It holds a steering mirror and tilts inside a ring, in a small rover's camera. Datum: centre of the ring; the tilt axis is x, and the mirror faces +z.

- The ring is 2.6 mm thick (z = ±1.3), with an opening of 21.6 x 18 mm and 5 mm corners. Pointed pivots stand in from it on x, and run in sapphire jewels 1.5 mm in diameter and 1.2 mm long, which this piece carries.
- The mirror is an ellipse of 21 x 15 mm, 0.8 mm thick, 0.44 g. It is bonded on at z = 1.3.
- A magnet, 8 x 3 mm and 1.1 g, sits right behind it.
- Tilt is 21° each way in use. It must be stopped at 24°, by the piece itself against the ring.
- The drive gives only 0.05 mN m, so the moving parts must balance about x.
- No stray reflections.
- Two a year.

With so little torque, balance decides the shape. The mirror lies in front of the tilt axis, so something must hang behind it, and the stops can be that weight.

The body is a 2.6 mm slab with round ends, 21 x 15 mm, which backs the whole mirror and leaves 0.3 mm to the ring at each pivot. A jewel sits in each end, and an 8.1 mm hole in the middle takes the magnet.

At each end a short post carries an ear, 4.5 x 5 x 1 mm, that reaches 1.5 mm past the slab and so behind the ring. The ears' faces lie 2.54 mm behind the axis: (1.3 + 2.5 sin 24°) / cos 24°, at which an ear's edge meets the ring at 24°. The mirror's moment is 0.44 g x 1.7 mm = 0.75 g mm. Magnet and ears bring about 0.78 the other way.

It is milled from 6061 aluminium and painted black.

The part in CadQuery (millimetres):

```python
"""Mirror holder. Its two ears reach behind the ring."""

import math
import cadquery as cq

BOND = 0.05  # the play in a bonded seat
GIMBAL_ROOM = (21.6, 18)
GIMBAL_T = 2.6
GIMBAL_PLAY = 0.3
MIRROR = (21, 15)
MAGNET = (8, 3)
JEWEL = (1.5, 1.2)
TILT = 21
STOP_MARGIN = 3
EAR = (4.5, 5, 1)
EAR_REACH = 1.5


def polar(radius, angle):
    return radius * math.cos(math.radians(angle)), radius * math.sin(math.radians(angle))


HOLDER_END = GIMBAL_ROOM[0] / 2 - GIMBAL_PLAY
EAR_X = HOLDER_END + EAR_REACH - EAR[0] / 2
EAR_DROP = (GIMBAL_T / 2 + polar(EAR[1] / 2, TILT + STOP_MARGIN)[1]) / math.cos(math.radians(TILT + STOP_MARGIN))


def ears(z, height):
    """Both ears' outline, extruded from z."""
    return (
        cq.Workplane("XY", origin=(0, 0, z))
        .pushPoints([(-EAR_X, 0), (EAR_X, 0)])
        .rect(*EAR[:2])
        .extrude(height)
    )


outline = cq.Workplane("XY").slot2D(2 * HOLDER_END, MIRROR[1]).extrude(-EAR_DROP)

holder = (
    cq.Workplane("XY")
    .slot2D(2 * HOLDER_END, MIRROR[1])
    .circle(MAGNET[0] / 2 + BOND)
    .extrude(GIMBAL_T / 2, both=True)
    .union(ears(0, -EAR_DROP).intersect(outline))
    .union(ears(-EAR_DROP, -EAR[2]))
)
for i in (-1, 1):
    holder = holder.cut(
        cq.Workplane("YZ", origin=(i * HOLDER_END, 0, 0))
        .circle((JEWEL[0] + BOND) / 2)
        .extrude(-i * JEWEL[1])
    )

result = holder
```
